The outer end of a cart's drive axle runs in a greased spherical roller bearing, 60 x 110 x 28 mm, in a round housing. This part closes the housing and holds the bearing's outer ring in place.

Distances are from the housing's outer face.

- Housing: 200 mm diameter, 110 mm bore, with six M12 bolts on a 170 mm circle. They also pass through this part.
- The outer ring's face lies 6 mm inside. It must be clamped.
- A turning nut, 80 mm in diameter, reaches 10 mm outside, and the axle's end 12 mm.
- Outward side thrust: up to 21 kN.
- The bearing must be regreased through an M6 nipple without dismantling.
- Dust from the floor must stay out.
- Yearly need: 80, two per cart.

Everything here is round, so the cap is turned from a C45 slug and its holes are drilled in a jig. A flange 200 mm in diameter and 22 mm thick covers the housing. A spigot of 109.94 mm enters the 110 mm bore, centres the cap and reaches in to the outer ring. A length of 6 mm would not surely clamp the ring: the flange would land on the housing just as the spigot touches, and a bearing of this size may be 0.15 mm narrower than its 28 mm, which would leave the ring that much play. So the spigot is turned 6.5 mm long; at assembly it is faced to the ring's measured depth plus 0.03 to 0.08 mm, so that the bolts press it on the ring and still draw the flange down. The narrowest bearing takes up to 6.23 mm of it, and the rest allows for the housing's own depth. The 21 kN thrust then goes through the spigot into six M12 bolts, 3.5 kN each.

The inside is hollowed to 98 mm. That clears the 80 mm nut by 9 mm all round and leaves the spigot a wall of about 6 mm. The hollow ends 15 mm outside the housing's face, 3 mm beyond the axle's end, with a closed floor of 7 mm behind it. No seal is needed on this side, because no shaft passes through.

A radial hole in the flange's rim takes the M6 nipple and leads grease into the hollow beside the bearing.

CAD program (CadQuery, mm):

```python
"""Outer cap. Clamps the outer ring of the locating bearing.

z runs outward along the axle from the middle of the wheel; the housing's outer face lies at z = 138."""

import cadquery as cq

CLEAR = {3: 3.4, 4: 4.5, 5: 5.5, 6: 6.6, 8: 9, 12: 13.5, 16: 17.5}
CAP_D = 200
CAP_PCD = 170
CAP_BOLTS = 6
BEARING_U, BEARING_D, BEARING_W = 104, 110, 28  # spherical roller bearing 22212
CAP_U = 138
CAP_T = 22
CAP_BORE = 98
CAP_FLOOR = 153
NOSE_SPARE = 0.5  # faced off at assembly, down to the ring's measured depth plus 0.03 to 0.08
NIPPLE_U, NIPPLE_TAP = 145, 10
EDGE = 1.0


def grease_hole(length):
    mouth = cq.Workplane("YZ", origin=(CAP_D / 2, 0, NIPPLE_U))
    return mouth.circle(6 / 2).extrude(-NIPPLE_TAP).union(mouth.circle(5 / 2).extrude(-length))


nose, back = BEARING_U + BEARING_W - NOSE_SPARE, CAP_U + CAP_T

spigot = cq.Workplane("XY").workplane(offset=nose).circle((BEARING_D - 0.06) / 2).extrude(CAP_U - nose)
bore = cq.Workplane("XY").workplane(offset=nose).circle(CAP_BORE / 2).extrude(CAP_FLOOR - nose)

cap = (
    cq.Workplane("XY")
    .workplane(offset=CAP_U)
    .circle(CAP_D / 2)
    .extrude(CAP_T)
    .edges("%CIRCLE")
    .chamfer(EDGE)
    .union(spigot)
    .cut(bore)
    .faces("<Z")
    .edges()
    .chamfer(EDGE)
    .faces(">Z")
    .workplane(origin=(0, 0, back))
    .polarArray(CAP_PCD / 2, 30, 360, CAP_BOLTS)
    .hole(CLEAR[12])
    .cut(grease_hole((CAP_D - CAP_BORE) / 2 + 1))
)

result = cap
```
